The nose of a robotic mower's shell leans forward by 13° and has ventilation slots on both sides, whose square-cut inner ends start 10 mm from the middle. This trim piece runs up the middle, and the slots should look as if they ended against it. Taking the lower of its two screws as datum and measuring along the leaning nose, the upper screw is 62 mm higher. The bumper's top edge lies 52 mm below the datum, and a badge block closes the top about 120 mm above it. The screws, 3.5 x 13 mm, come from inside the shell, square to the nose, through flat pads, 6 mm thick, that stand 1.5 mm proud of its curved skin. It meets sun and rain. As the mower's foremost point, 14 mm ahead of the bumper, it is also the first to meet a wall or a tree, with about 260 N at full speed (16.2 kg at 0.5 m/s, the shell giving 16 mm on its rubber mounts). 3,000 a year.

I make this a hollow rounded rib in ASA, which keeps its colour in the sun. Where it meets the skin it is about 16 mm wide at the bottom and 22 mm at the top, so its edges run close beside the square ends of the slots or just cover them. The walls are 2.5 mm. Those of the bosses are slightly thicker, so the surface is matt, to hide faint sink marks over them.

Its back follows the shell's curve with a gap of 0.3 mm, so that only the two flat pads decide how it sits and small errors in the skin don't rock it. On each pad stands a boss, about 8 mm across, with a cored hole in which the screw forms its own thread. The screw reaches 7 mm beyond the pad, and the lower boss is the shorter one. With the crown 2 mm further back there, its hole would be only 6 mm deep, and the screw's point would run 1 mm into the visible front wall before the head pulls tight. So the second and third points of NOSE_RIB lie at x = -408 and -416, which makes the hole 8 mm deep.

Bosses, holes and hollow all point square to the nose. That is also the way the mould opens, so the tool needs no slides. The ends are cut to meet the bumper and the badge block.

A bump against a wall comes on the crown just below the upper boss, which takes some 210 N of it into its pad. On the boss's 40 mm² that is about 5 N/mm², and with the bending from the nose's lean still under 30, where ASA yields at about 45.

The part in FreeCAD (millimetres):

```python
"""Nose rib, drawn in its place on the mower: x = 0 is the rear axle, the nose points to -x, z = 0 is the lawn.

Heights on the nose run along its lean; the lower screw, the brief's datum, lies at 114.
"""

import math
import FreeCAD as App
import Part
from FreeCAD import Vector

TRIM_WALL = 2.5
DRAFT = 1
BORE_DRAFT = 0.6
PILOT = {3: 2.4, 3.5: 2.8, 4: 3.3, 4.2: 3.4, 4.8: 3.9}  # holes for screws that form their thread in plastics
FOOT = 25  # level from which the shell's forms rise, below every rim
DRAW = 13  # the shell leaves its mould leaning forward by this angle, so that the nose can tuck under
BONNET = ((-382, -148, 148, 231, 3), (-305, -157, 157, 237, 3.2), (-247, -165, 165, 251, 3.6), (-195, -170, 170, 261, 4), (-120, -178, 178, 268, 4.8),
          (-50, -188, 188, 269, 5.4), (35, -198, 198, 263, 5.6), (100, -202, 202, 254, 6), (200, -204, 204, 230, 6))
BONNET_NOSE = (105, 2.8)  # depth and fullness of the rounding
TRIM_GAP = 0.3
PAD = 1.5
SPINE_DRAW = 22
BADGE_TOP, BADGE_TILT = Vector(-335, 0, 265), 15
BADGE = [(-27, -34), (22, -23), (31, 0), (22, 23), (-27, 34)]
NOSE_RIB = [(-394, 50, 12), (-408, 100, 12), (-416, 137, 12), (-418, 175, 12), (-412, 205, 12), (-395, 228, 12), (-366, 246, 12), (-345, 253, 12)]  # the second and third give the lower screw its depth
NOSE_RIB_SCREWS = (114, 176)
BUMPER_FACE = [(0, 43), (112, 44), (126, 54), (136, 90), (152, 101), (222, 111), (251, 112), (251, 132), (124, 128), (110, 75), (68, 73), (60, 62), (0, 62)]  # y, height on the nose
PULL = Vector(-math.sin(math.radians(DRAW)), 0, math.cos(math.radians(DRAW)))
PUSH = PULL.cross(Vector(0, 1, 0))  # out of the nose
SPINE_PULL = Vector(-math.sin(math.radians(SPINE_DRAW)), 0, math.cos(math.radians(SPINE_DRAW)))
NOSE = App.Placement(Vector(-400, 0, 130) - PULL * 130, App.Rotation(Vector(0, -1, 0), PULL, PUSH, "ZXY"))


def tan(degrees):
    return math.tan(math.radians(degrees))


def peg(d, high, at, way, draft=DRAFT):
    """A boss or a cored hole: d across at its root, narrowing along its way."""
    return Part.makeCone(d / 2, d / 2 - high * tan(draft), high, at, way)


def pilot(screw, deep, at, way):
    """The cored hole for a screw that forms its thread."""
    return peg(PILOT[screw], deep, at, way, BORE_DRAFT)


def along(rows, x):
    """The row at x, on smooth curves through the given rows."""
    k = min(max(sum(r[0] <= x for r in rows) - 1, 0), len(rows) - 2)
    a, b, before, after = rows[k], rows[k + 1], rows[max(k - 1, 0)], rows[min(k + 2, len(rows) - 1)]
    h = b[0] - a[0]
    t = (x - a[0]) / h
    return [(1 + 2 * t) * (1 - t) ** 2 * a[i] + t * t * (3 - 2 * t) * b[i] + t * (1 - t) ** 2 * h * (b[i] - before[i]) / (b[0] - before[0])
            + t * t * (t - 1) * h * (after[i] - a[i]) / (after[0] - a[0]) for i in range(1, len(a))]


def spaced(fine, count):
    """Points at even steps along a finely divided line."""
    run = [0]
    for a, b in zip(fine, fine[1:]):
        run.append(run[-1] + math.dist(a, b))
    spots = []
    for k in range(count):
        s = run[-1] * k / (count - 1)
        i = min(sum(r <= s for r in run), len(run) - 1) - 1
        spots.append([a + (b - a) * (s - run[i]) / (run[i + 1] - run[i]) for a, b in zip(fine[i], fine[i + 1])])
    return spots


def arch(half, high, n, count, draft=1.5):
    """Points (across, up) of a section that rises with draft; n: 2 is an ellipse, 6 nearly square."""
    fine = []
    for k in range(601):
        c, s = math.cos(k * math.pi / 600), math.sin(k * math.pi / 600)
        size = (abs(c) ** n + abs(s) ** n) ** (-1 / n)
        fine.append(((half - tan(draft) * high * s * size) * c * size, high * s * size))
    return spaced(fine, count)


def arches(rows, nose, lean, stations, points):
    """The sections of a form with a rounded nose, at even steps along its crown."""
    (depth, power), rise = nose, rows[0][3] - FOOT
    crown = [(rows[0][0] + depth * (1 - (1 - (k / 500) ** power) ** (1 / power)), k / 500 * rise) for k in range(40, 501)]
    sections = []
    for x, risen in spaced([*crown, (rows[-1][0], rise)], stations):
        y0, y1, top, n = along(rows, x)
        outline = arch((y1 - y0) / 2 * risen / rise, (top - FOOT) * risen / rise, n, points)
        sections.append([Vector(x - tan(lean) * up, (y0 + y1) / 2 + across, FOOT + up) for across, up in outline])
    return sections


def lofted(sections, wall=0):
    """The solid through open sections, each closed by a line; with wall, the room that far inside it."""
    wires, last, end = [], len(sections) - 1, len(sections[0]) - 1
    for i, points in enumerate(sections):
        moved = []
        for j, p in enumerate(points):
            out = (sections[min(i + 1, last)][j] - sections[max(i - 1, 0)][j]).cross(points[min(j + 1, end)] - points[max(j - 1, 0)])
            out.normalize()
            moved.append(p + out * wall)
        if i in (0, last):
            flat = (points[end // 2] - points[0]).cross(points[end] - points[0])
            flat.normalize()
            middle = moved[end // 2]
            moved = [p - flat * (p - middle).dot(flat) for p in moved]
        curve = Part.BSplineCurve()
        curve.interpolate(Points=moved, Parameters=[float(j) for j in range(end + 1)])
        wires.append(Part.Wire([curve.toShape(), Part.makeLine(moved[end], moved[0])]))
    return Part.makeLoft(wires, True, False, False, 8)


def rib(rows, deep, n, wall=0):
    """A rounded rib in the middle plane; rows: x and z of its crown, half its width."""
    crown, sections = Part.BSplineCurve(), []
    crown.interpolate([Vector(x, 0, z) for x, z, _ in rows])
    edge, length = crown.toShape(), crown.length()
    for k in range(15):
        u = crown.parameterAtDistance(length * k / 14, crown.FirstParameter)
        spot = edge.valueAt(u)
        out = edge.tangentAt(u).cross(Vector(0, 1, 0))
        half = along([(i / (len(rows) - 1), r[2]) for i, r in enumerate(rows)], k / 14)[0]
        sections.append([spot + Vector(0, across, 0) + out * (up - deep) for across, up in arch(half, deep, n, 19, 4)])
    return lofted(sections, wall)


def bonnet(wall=0):
    return lofted(arches(BONNET, BONNET_NOSE, DRAW, 36, 33), wall)


def on_skin(form, point, way):
    """Where a line through the point leaves the form's outside along way."""
    inside = form.common(Part.makeLine(point - way * 1000, point + way * 1000))
    return max([v.Point for v in inside.Vertexes], key=way.dot)


def nose_rib_seats():
    skin = bonnet()
    return [on_skin(skin, NOSE.multVec(Vector(0, high, 0)), PUSH) + PUSH * PAD for high in NOSE_RIB_SCREWS]


def less(solid, voids):
    for void in voids:
        solid = solid.cut(void)
    return solid


def screw_bosses(seats, way, high):
    return [peg(8.4, high, seat + way * high, way * -1).cut(pilot(3.5, high, seat, way)) for seat in seats]


def nose_rib_form(wall=0):
    return rib(NOSE_RIB, 30, 2.6, wall)


def nose_rib_voids():
    """Its room, the bonnet, and the ends, where it butts on the badge block and the bumper."""
    front = BADGE_TOP + App.Rotation(Vector(0, 1, 0), -BADGE_TILT).multVec(Vector(BADGE[0][0] - 2.4, 0, 0))
    badge = Part.makeBox(60, 80, 120)
    badge.Placement = App.Placement(front + Vector(0, -40, 0) - SPINE_PULL * 60, App.Rotation(Vector(0, 1, 0), -SPINE_DRAW))
    bumper = Part.makeBox(80, 60, 120)
    bumper.Placement = NOSE * App.Placement(Vector(-40, BUMPER_FACE[-1][1] - 57.5, -60), App.Rotation(Vector(1, 0, 0), 1.5))
    return [nose_rib_form(TRIM_WALL).cut(screw_bosses(nose_rib_seats(), PUSH, 22)), bonnet(-TRIM_GAP), badge, bumper]


nose_rib = less(nose_rib_form(), nose_rib_voids()[::-1])

result = nose_rib
Part.show(result)
```
